This is the body of a compact air cylinder, in which a 25 mm piston slides.

- The piston seal, 25.8 mm across when free, enters from the front.
- Two end caps close the bore, with outer faces 114 mm apart. Each has a 25.9 mm flange, 1.64 mm thick, a 30 degree cone from it to a 24.92 mm spigot with an O-ring 3.2 to 5.1 mm in from its outer face, and a 23 mm relief from 6 mm in. DIN 472 rings, 26 x 1.2, hold them.
- Air enters beside each relief from M5 fittings on one face.
- Both end faces take M6 screws on a 28 mm square, or M5 through bolts with sunk heads.
- Magnetic switches, 4 mm round, slide along any side.
- Pressure is 1.0 MPa, proof 1.5 MPa; each ring takes 491 N. The air is unlubricated.
- Cross-section within 45 x 45 mm.
- 5,000 a year.

Switch grooves on every side and four long corner holes share one constant section, so the body is extruded in 6063-T6, 40 mm square, and sawn to 119 mm. That leaves 2.5 mm outside each cap for the ring groove and a 1.2 mm margin.

Each end is turned to a 26 mm seat, 4.2 mm deep. A 30 degree cone to the 25 mm bore stops the cap and leads its O-ring in. The bore is honed and hard anodised against wear.

The M5 ports are 9 mm from the ends, with 2 mm drillings into the bore. At the front one the bore widens to 26.4 mm, so the entering seal clears the drilling's edge by 0.3 mm all round.

The corner holes are 5.4 mm for M5 bolts, with 9 x 7 mm counterbores for the heads. M6 threads in them reach only 55% of full height. The keyhole grooves leave 3.0 mm of wall to the bore.

CAD program (build123d, mm):

```python
"""Tube."""

from math import radians, tan
from build123d import *

BORE = 25
STROKE = 75
LEAD = 0.3  # lead-in chamfer of the seats
BREAK = 0.2  # broken edge
TAPER = 30  # degrees of the cones that seals slide over
SIDE, DIAGONAL, BODY_L = 40, 52, STROKE + 44
SWITCH_D, SWITCH_MOUTH, SWITCH_PITCH, SWITCH_SINK = 4.3, 3, 11, 3.2  # C-slots for 4 mm round position switches
LAND_SINK = 0.2  # the strip between two switch grooves lies lower, so that each face rests on its outer strips
PORT_FACE_Z = SIDE / 2 - LAND_SINK
BOLT_PITCH, BOLT_D = 28, 6  # mounting face: 4 x M6 on a 28 square, at both ends
CBORE_D, CBORE_L = 9, 7
BOLT_THREAD_L = 10
BOLT_HOLE_D = 5.4  # drilled through for M5 bolts; the M6 threads are cut in it, with 55% of their full height
PORT_D, PORT_FROM_END = 5, 9  # M5 x 0.8 ports for push-in fittings
PORT_THREAD_L, PORT_CORE_D, PORT_L = 4.5, 4.2, 5.7
PORTS_X = [PORT_FROM_END, BODY_L - PORT_FROM_END]
ORIFICE_D, FRONT_ORIFICE_INBOARD, REAR_ORIFICE_INBOARD = 2, 1, 0.5
ORIFICES_X = [PORTS_X[0] + FRONT_ORIFICE_INBOARD, PORTS_X[1] - REAR_ORIFICE_INBOARD]
PORT_BAND_D, PORT_BAND_W, PORT_BAND_RAMP = 26.4, 2.2, 15  # the ramp, in degrees, leads the seal back into the bore
SEAT_D = 26
SEAT_L = 4.2
RING_MARGIN, RING_GROOVE_D, RING_GROOVE_W = 1.2, 27.2, 1.3  # the groove's diameter and width are those of DIN 472 for a 26 bore
CAP_X = RING_MARGIN + RING_GROOVE_W  # outer face of each end cap, from the tube's end


def run(d0, d1, angle=TAPER):
    """Length of a cone between two diameters."""
    return abs(d1 - d0) / 2 / tan(radians(angle))


TUBE_SEAT = [(0, SEAT_D + 2 * LEAD), (LEAD, SEAT_D), (SEAT_L, SEAT_D), (SEAT_L + run(SEAT_D, BORE), BORE)]
GROOVE_LEAD = [(CAP_X, SEAT_D + 2 * BREAK), (CAP_X + run(SEAT_D + 2 * BREAK, SEAT_D), SEAT_D)]  # leads the seals out of the ring groove
BAND_START, BAND_END = (ORIFICES_X[0] + side * PORT_BAND_W / 2 for side in (-1, 1))
PORT_BAND = [(BAND_START - run(BORE, PORT_BAND_D), BORE), (BAND_START, PORT_BAND_D),
             (BAND_END, PORT_BAND_D), (BAND_END + run(PORT_BAND_D, BORE, PORT_BAND_RAMP), BORE)]


def half_section(outside, inside=None):
    """Half the section of a round piece, between two runs of (x, diameter); solid if there is no inside."""
    inside = inside or [(outside[0][0], 0), (outside[-1][0], 0)]
    return Face(Wire.make_polygon([(x, d / 2) for x, d in outside + inside[::-1]]))


def band(x, width, d0, d1):
    """Half the section of a groove or a plain ring."""
    return half_section([(x, d1), (x + width, d1)], [(x, d0), (x + width, d0)])


def both_ends(profile, length):
    """A run followed by its mirror image at the far end."""
    return profile + [(length - x, d) for x, d in profile[::-1]]


def tube_section(bore, corner_hole):
    """The extruded profile: bore, four corner holes, eight switch grooves and the sunk strips between them."""
    with BuildSketch(Plane.YZ) as profile:
        Rectangle(SIDE, SIDE)
        Circle(DIAGONAL / 2, mode=Mode.INTERSECT)
        Circle(bore / 2, mode=Mode.SUBTRACT)
        with GridLocations(BOLT_PITCH, BOLT_PITCH, 2, 2):
            Circle(corner_hole / 2, mode=Mode.SUBTRACT)
        with PolarLocations(SIDE / 2 - SWITCH_SINK, 4), GridLocations(0, SWITCH_PITCH, 1, 2):
            Circle(SWITCH_D / 2, mode=Mode.SUBTRACT)
            Rectangle(SWITCH_D, SWITCH_MOUTH, align=(Align.MIN, Align.CENTER), mode=Mode.SUBTRACT)
        with PolarLocations(SIDE / 2, 4):
            Rectangle(2 * LAND_SINK, SWITCH_PITCH, mode=Mode.SUBTRACT)
    return profile.sketch


with BuildPart() as tube:
    extrude(tube_section(BORE, BOLT_HOLE_D), amount=BODY_L, dir=(1, 0, 0))
    revolve(half_section(both_ends(TUBE_SEAT, BODY_L)), Axis.X, mode=Mode.SUBTRACT)
    for x in (RING_MARGIN, BODY_L - CAP_X):
        revolve(band(x, RING_GROOVE_W, BORE, RING_GROOVE_D), Axis.X, mode=Mode.SUBTRACT)
    for lead in (GROOVE_LEAD, [(BODY_L - x, d) for x, d in GROOVE_LEAD]):
        revolve(half_section(lead), Axis.X, mode=Mode.SUBTRACT)
    revolve(half_section(PORT_BAND), Axis.X, mode=Mode.SUBTRACT)
    with Locations(-Plane.YZ, Plane.YZ.offset(BODY_L)), GridLocations(BOLT_PITCH, BOLT_PITCH, 2, 2):
        CounterBoreHole(BOLT_D / 2, CBORE_D / 2, CBORE_L, CBORE_L + BOLT_THREAD_L)
    with Locations(*[(x, 0, PORT_FACE_Z) for x in PORTS_X]):
        CounterBoreHole(PORT_CORE_D / 2, PORT_D / 2, PORT_THREAD_L, PORT_L)
    with Locations(*[(x, 0, PORT_FACE_Z) for x in ORIFICES_X]):
        Hole(ORIFICE_D / 2, PORT_FACE_Z)

result = tube.part
```
